On each side of a toy car, one pin locks three layers together: the rear hood's link, a side frame and the body's wall. Distances run inward from the link's outer face.

- Link, 0 to 1.8 mm, and side frame, 1.9 to 5.7 mm: six-sided holes, 2.73 mm across flats.
- Body: a round 2.85 mm hole from 5.8 mm, ending at the wall's inner face at 8.6 mm.
- Behind that face is an open hollow that fingers can reach from below.
- The link's end is round, 5 mm across, and the pin should not overhang it.
- A child pushes the pin in from outside with bare hands, and can take it out again.
- It must hold when the car, up to 50 g, is lifted by the hood.
- 200,000 a year, two per car.

Only the far side of the stack offers something to hook on, and only from there can fingers release the pin. That calls for a pin split into two prongs, with barbs behind the body's wall.

The shank is 2.8 mm, so the six-sided holes grip it lightly. The barbs bear 8.75 mm under the cap, about 0.15 mm beyond the wall, so they can spring out fully. They stand 3.56 mm across and must close by 0.83 mm to pass the flats. The tips, 1.2 mm further on, then close by 0.83 × (1 + 1.5 × 1.2 / 5) = 1.13 mm, so in a 1.1 mm slit they would meet just before the barbs are through. If the barbs point at the holes' corners, their side edges touch the flats first: they close by 0.92 mm, and the tips by 1.25 mm. The slit is therefore 1.3 mm wide.

The slit starts 5 mm before the barbs. Each prong is 0.75 mm thick and bends 0.46 mm at most. Its section is D-shaped, with the rounded outside 0.44 mm from the neutral axis, so its strain is 3 × 0.44 × 0.46 / 5² = 2.4%. Acetal springs back from that repeatedly, and it moulds the pin in one shot. The cap is 5 mm across, flush with the link's end, and 1.2 mm thick.

With plain square feet, the pin would snag on its way out. The pinched barbs slip into the body's 2.85 mm hole, out of the fingers' reach, and square feet would then catch on the side frame's flats, which stand 0.06 mm further in on each side. So the outer edge of each foot has a 0.15 mm bevel at 45°; about 0.2 mm of square foot still holds behind the wall.

The model, in CadQuery:

```python
"""Cowl pin. It holds link, side frame and tub together: the cap bears on z = 0, and the barbs inside the tub's wall."""

import cadquery as cq

SLIT, PIN_BARB, PIN_BARB_W, PIN_BARB_L = 1.3, 0.38, 1.3, 1.2        # of a split pin
FOOT_BEVEL = 0.15                   # leads the pinched barbs from the tub's hole into the side frame's narrower one
COLLAR_ROOM_X = 9.7
LINK_X = (16.5, 18.3)
CAP_R, CAP_H, COWL_PIN_D = 2.5, 1.2, 2.8


def round_z(*steps):
    """An upright round body, through (radius, z) steps."""
    profile = [(0, steps[0][1]), *steps, (0, steps[-1][1])]
    return cq.Workplane("XZ").polyline(profile).close().revolve(360, (0, 0, 0), (0, 1, 0))


def split_pin(steps, d, root, seat):
    """A pin turned through (radius, z) steps that ends in two prongs: they part at z = root, and their barbs bear at z = seat."""
    r, tip = d / 2, seat + PIN_BARB_L
    barbs = round_z(
        (r + PIN_BARB - FOOT_BEVEL, seat), (r + PIN_BARB, seat + FOOT_BEVEL), (r + PIN_BARB, seat + 0.3), (r - 0.05, tip)
    ).intersect(cq.Workplane("XY").box(2 * d, PIN_BARB_W, 2 * tip))
    slit = (
        cq.Workplane("XZ", origin=(0, 0, tip))
        .slot2D(2 * (tip - root), SLIT, 90)
        .extrude(d, both=True)
    )
    return round_z(*steps, (r, seat + 0.6), (r - 0.05, tip)).union(barbs).cut(slit)


seat = LINK_X[1] - COLLAR_ROOM_X + 0.15
result = split_pin(
    [(CAP_R - 0.25, -CAP_H), (CAP_R, 0.25 - CAP_H), (CAP_R, 0), (COWL_PIN_D / 2, 0)], COWL_PIN_D, seat - 5, seat
)
```
